The deck closes the top of a small aircraft's hull and carries its battery pack, which customers change by hand. Datum: centre line, and the rear face of the front tower; y runs aft.

- Hull rim: 54 mm wide, ending at y 126.7. M2.5 threads at x ±23, y 7, 55 and 122.5.
- Behind it, a recess 51.4 mm wide and 2 mm deep runs on to y 136.3, with M2.5 threads at x ±20, y 131.5.
- Pack: four hooks at x ±13, y 21 and 110 when home. Stems are 4 x 7.5 mm, heads 9 x 7.5 mm, 2.2 mm below the pack's seat. It is set down 8 mm further aft and slid forward. Front-to-rear hook spacing may stray by 0.8 mm.
- Latch tooth on the right: 4.2 mm wide at x -22.5, y 99 to 104, dropping 1.5 mm.
- A service button below, at x -8.6, y 102.4, is pressed with a pin.

People lift the aircraft by its pack: allow 10 N up at each hook. Outdoors, drizzle. 200 a year.

The hooks leave 2.2 mm and the rear recess is 2 mm deep, so this is a 2 mm plate. Aluminium is stiff enough at that thickness: 10 N at a hook, 10 mm inside the screw line, gives 100 N mm, or 15 MPa on a strip only 10 mm wide.

Everything is a through-cut in a flat sheet, so it is laser-cut with no tool to pay for. Tumbling takes the burr off the edges that the hooks slide on, and anodising suits the drizzle.

Each keyhole has a 9.8 mm wide mouth for the head and a 4.4 mm neck for the stem. The rear necks end where the hooks come home and stop the slide, close to the latch. The front keyholes are 0.8 mm longer each way, so a pack with stray hook spacing still goes on. The latch slot leaves 0.4 mm round the tooth. A 3 mm hole reaches the button. The narrower tail laps into the rear recess, and eight 2.9 mm holes take the screws.

The model, in CadQuery:

```python
"""Deck. y = 0 lies 66 mm aft of the tower's rear face, so each y here is the brief's less 66; only BOOT_BUTTON's counts from FLIGHT_STACK_Y."""

import cadquery as cq

CLEAR = {1.6: 1.8, 2: 2.4, 2.5: 2.9, 3: 3.4}
TAIL_HALF, TAIL_END, TAIL_SCREW = 23.5, 70, (20, 65.5)  # the deck's lap in the rear recess
HULL_HALF = 27
DECK_T = 2
TOWER_BACK = -66
HULL_BACK = 60.7
DECK_SCREWS = [(23, -59), (23, -11), (23, 56.5)]
FLIGHT_STACK_Y = 18
HOOK_X = 13
HOOK_Y = (-45, 44)
HOOK_STEM = 4
HOOK_HEAD = 9
HOOK_L = 7.5
HOOK_PLAY = 0.2
PACK_SLIDE = 8
HOOK_FLOAT = (0.8, 0)  # the front keyholes are longer each way, for stray hook spacing: only the rear hooks, beside the latch, stop the pack
LATCH_X = -22.5
LATCH_W = 4.2
LATCH_Y = (6, 38)
LATCH_TOOTH = 5
BOOT_BUTTON = (-8.6, 18.4)
BOOT_HOLE = 3


def sides(points):
    """Points of the left side, and their mirror images."""
    return [(s * x, y) for x, y in points for s in (1, -1)]


def both(half):
    """A whole outline from its half on the +x side."""
    return [*half, *[(-c[0], *c[1:]) for c in reversed(half)]]


def plate(corners):
    """A plate of the deck's thickness through corners (x, y, radius)."""
    body = cq.Workplane("XY").polyline([c[:2] for c in corners]).close().extrude(DECK_T)
    for x, y, radius in corners:
        body = body.edges(cq.selectors.NearestToPointSelector((x, y, DECK_T / 2))).fillet(radius)
    return body


def deck_screws():
    return sides([*DECK_SCREWS, TAIL_SCREW])


def keyhole(longer):
    neck, mouth, half = HOOK_STEM / 2 + HOOK_PLAY, HOOK_HEAD / 2 + 2 * HOOK_PLAY, HOOK_L / 2 + HOOK_PLAY + longer
    return plate(both([(neck, -HOOK_L / 2 - longer, 0.3), (neck, PACK_SLIDE - half, 0.6), (mouth, PACK_SLIDE - half, 0.5), (mouth, PACK_SLIDE + half, 0.5)]))


keyholes = [keyhole(longer) for longer in HOOK_FLOAT]
deck = plate(both([(HULL_HALF, TOWER_BACK + 0.3, 1.5), (HULL_HALF, HULL_BACK, 1), (TAIL_HALF, HULL_BACK, 2), (TAIL_HALF, TAIL_END, 3.5)]))

# keyholes for the pack's hooks, the latch's slot, and a hole over the service button
for hook_y, hole in zip(HOOK_Y, keyholes):
    for x, y in sides([(HOOK_X, hook_y)]):
        deck = deck.cut(hole.translate((x, y, 0)))
latch_slot = (
    cq.Workplane("XY")
    .box(LATCH_W + 4 * HOOK_PLAY, LATCH_TOOTH + 4 * HOOK_PLAY, DECK_T, centered=(True, True, False))
    .edges("|Z")
    .fillet(0.3)
    .translate((LATCH_X, LATCH_Y[1] - LATCH_TOOTH / 2, 0))
)
deck = deck.cut(latch_slot)
deck = (
    deck.faces(">Z")
    .workplane(origin=(0, 0, 0))
    .pushPoints([(BOOT_BUTTON[0], FLIGHT_STACK_Y + BOOT_BUTTON[1])])
    .hole(BOOT_HOLE)
)
deck = deck.faces(">Z").workplane(origin=(0, 0, 0)).pushPoints(deck_screws()).hole(CLEAR[2.5])

result = deck
```
